Design the plate between a stack's live front end and the plastic duct block ahead of it. It insulates 300 V, passes on 54 kN, mostly from a field of 266 x 127.5, and leads hydrogen, air and 95 °C coolant through.

Sizes in mm from its middle, u/v, with u to the right and v up as seen from behind. The cells' passages: air 31 x 48 at 186.5/44, coolant 25 x 40 at 189.5/-8, hydrogen 31 x 24 at 186.5/-48; three more lie half a turn on about 0/4.

Ahead, at -u, a 6 wide gasket along v 31 parts coolant from hydrogen. The largest duct leaves a height of 67 unsupported.

Behind, a copper collector, 270 x 138 x 2.28, must lie flush; its 70 wide tab leaves upward at u 95. Gaskets 2.5 wide and 2 thick ring the passages on lines u 167.5 to 205, v -63 to 71, crossed at -32 and 16, and half a turn on.

Guide rails leave 420.6 x 150.6. 1,000 yearly.

The plate is wetted, live on one side and loaded, so it is PPS with 40% glass: an insulator that stands hot coolant and stays stiff. It is milled, because a moulding 12 mm thick would sink and warp, and both faces have to seal.

The thickness is for the largest duct. Under the collector's recess 9.72 mm remains. Taken as a strip across 67 mm, with 54 kN / (266 x 127.5 mm) = 1.6 MPa on it, it sees 0.75 x 1.6 x (67/9.72)² = 57 MPa, less than half the material's bending strength when cold; creep at 95 °C is to be tested.

The collector's recess is 2.28 mm deep with 0.2 mm of play, and opens through the top edge for the tab. The gasket grooves are 1.6 mm deep, for a squeeze of 20%, and 4 mm wide, so that the rubber can spread.

Five passages match the cells'. The coolant outlet's is cut short at v 28, because at full height it would reach v 36 and open into the hydrogen duct.

CAD program (build123d, mm):

```python
"""Front insulator."""

from build123d import *

CELL_W = 420
CELL_H = 150
CELL_R = 8
FIELD_V = 4  # field and passages lie this far above the middle, so that their floor drains into the air outlet
HEADER_OUT, HEADER_R = 202, 3
HEADERS = {"air": (40, 31, 48), "coolant": (-12, 25, 40), "hydrogen": (-52, 31, 24)}  # v in the field, width and height at +u; half a turn gives those at -u
LIP_W = 1.8
LIP_V = 67
LIP_OUT = 205
LIP_IN = 167.5
LIP_CROSS = (-36, 12)
DUCT_SPLIT = 31
DUCT_GASKET_W = 6
END_GROOVE_W = 4
END_GROOVE_DEPTH = 1.6
FRONT_INSULATOR_T = 12
COLLECTOR_W, COLLECTOR_H, COLLECTOR_T, COLLECTOR_R, COLLECTOR_PLAY = 270, 138, 2.28, 6, 0.2
BUS_Y = 95
TAB_W = 70
TAB_L = 32


def passages(hand=1):
    """u, v, width and height of the six openings that line up to form the supply and return passages."""
    return [(hand * end * (HEADER_OUT - width / 2), FIELD_V + end * v, width, height) for end in (1, -1) for v, width, height in HEADERS.values()]


def cell_sheet(thickness):
    """A flat piece with the outline of a cell."""
    with BuildPart(mode=Mode.PRIVATE) as sheet:
        with BuildSketch():
            RectangleRounded(CELL_W, CELL_H, CELL_R)
        extrude(amount=thickness)
    return sheet.part


def end_gasket_track(width):
    """Round the three passages at +u, in line with the cells' lips. The middle of the field is the origin."""
    edges, middle, span, radius = (-LIP_V, *LIP_CROSS, LIP_V), (LIP_IN + LIP_OUT) / 2, LIP_OUT - LIP_IN, HEADER_R + LIP_W / 2
    with BuildSketch(mode=Mode.PRIVATE) as track:
        with Locations((middle, 0)):
            RectangleRounded(span + width, 2 * LIP_V + width, radius + width / 2)
        for low, high in zip(edges, edges[1:]):
            with Locations((middle, (low + high) / 2)):
                RectangleRounded(span - width, high - low - width, radius - width / 2, mode=Mode.SUBTRACT)
    return track.sketch


def collector_recess(hand):
    with BuildSketch(mode=Mode.PRIVATE) as recess:
        RectangleRounded(COLLECTOR_W + 2 * COLLECTOR_PLAY, COLLECTOR_H + 2 * COLLECTOR_PLAY, COLLECTOR_R)
        with Locations((hand * BUS_Y, CELL_H / 2)):
            RectangleRounded(TAB_W + 2 * COLLECTOR_PLAY, TAB_L, COLLECTOR_R)
    return recess.sketch


def insulator_holes():
    """The six passages. That of the coolant outlet ends under the gasket that parts its duct from the hydrogen inlet's."""
    with BuildSketch(mode=Mode.PRIVATE) as holes:
        for u, v, width, height in passages():
            low = v - height / 2
            if u < 0 and low < DUCT_SPLIT < low + height:
                height = DUCT_SPLIT - DUCT_GASKET_W / 2 - low
            with Locations((u, low + height / 2)):
                RectangleRounded(width, height, HEADER_R)
    return holes.sketch


with BuildPart() as insulator:
    add(cell_sheet(FRONT_INSULATOR_T))
    extrude(insulator_holes(), amount=FRONT_INSULATOR_T, mode=Mode.SUBTRACT)
    extrude(Plane.XY.offset(FRONT_INSULATOR_T) * collector_recess(1), amount=-COLLECTOR_T, mode=Mode.SUBTRACT)
    with BuildSketch(Plane((0, FIELD_V, FRONT_INSULATOR_T))):
        for turn in (0, 180):
            add(end_gasket_track(END_GROOVE_W), rotation=turn)
    extrude(amount=-END_GROOVE_DEPTH, mode=Mode.SUBTRACT)

result = insulator.part
```
